Between a cam and a stack of disc springs, a slider has to pass on 2.85 kN in normal use and 3.5 kN at worst, moving up to 6 mm in grease along a 14 mm ground tail inside a 30.5 mm bore. Take the plane where the 14 mm cam post touches it as datum: the post lies across the bore and is 31 mm long, a yoke 16 mm thick fills the middle and ends in a shoulder 10.15 mm behind the datum, against which the springs press the slider at rest, and the first 28 mm disc bears on its outer edge 15.15 mm behind the datum. The yoke's shoulder meets the tail in a 0.5 mm radius.

The yoke is in the way of a plain ring, so the ring gets two prongs that reach past it to the post. A 17 mm slot leaves 0.5 mm on each side of the yoke. The prongs are 10.15 mm long and stand on a 5 mm web, which fills the space between shoulder and first disc.

The post touches each flat prong along about 6 mm. At 2.85 kN that is 240 N/mm on a 7 mm radius, or roughly 1.1 GPa of contact pressure. This calls for a hard surface, so the part is 16MnCr5, turned, slotted on the mill and carburised.

The bore (14.06 mm) and the three bearing faces are ground. Chamfers of 0.5 mm at the bore clear the yoke's root radius. The 30 mm outside supports the disc's full edge and still slides freely in the holder.

CAD program (FreeCAD, mm):

```python
"""Follower. Its two prongs straddle the yoke and bear on the cam's post, at x = 0."""

from math import cos, radians
import FreeCAD as App
import Part
from FreeCAD import Vector

BREAK = 0.5  # edge chamfers and lead-ins
ROOT_R = 0.5  # roots of the prongs
CAM_X = 45.5
SWING = 150
POST_D = 14
THROW = 3.3
PAST_CENTRE = 5
POST_PLAY = 0.1
POST_ANGLE = SWING - PAST_CENTRE
YOKE_END = 60
WINDOW_X = CAM_X + THROW * cos(radians(POST_ANGLE)) - POST_D / 2 - POST_PLAY / 2
FOLLOWER_D, FOLLOWER_BORE, FOLLOWER_WEB, FOLLOWER_SLOT = 30, 14.06, 5, 17
FOLLOWER_X = WINDOW_X + POST_D + POST_PLAY
PRONG_L = YOKE_END - FOLLOWER_X

length = PRONG_L + FOLLOWER_WEB
axis = Vector(1, 0, 0)

follower = Part.makeCylinder(FOLLOWER_D / 2, length, Vector(0, 0, 0), axis)
rims = [e for e in follower.Edges if isinstance(e.Curve, Part.Circle)]
follower = follower.makeChamfer(BREAK, rims)
follower = follower.cut(Part.makeCylinder(FOLLOWER_BORE / 2, length, Vector(0, 0, 0), axis))

slot = Part.makeBox(
    2 * PRONG_L, FOLLOWER_SLOT, 2 * FOLLOWER_D,
    Vector(-PRONG_L, -FOLLOWER_SLOT / 2, -FOLLOWER_D),
)
slot = slot.makeFillet(ROOT_R, [e for e in slot.Edges if e.BoundBox.ZLength > FOLLOWER_D])
follower = follower.cut(slot)

bore_edges = [
    e for e in follower.Edges
    if isinstance(e.Curve, Part.Circle) and abs(2 * e.Curve.Radius - FOLLOWER_BORE) < 0.01
]
follower = follower.makeChamfer(BREAK, bore_edges)

result = follower
Part.show(result)
```
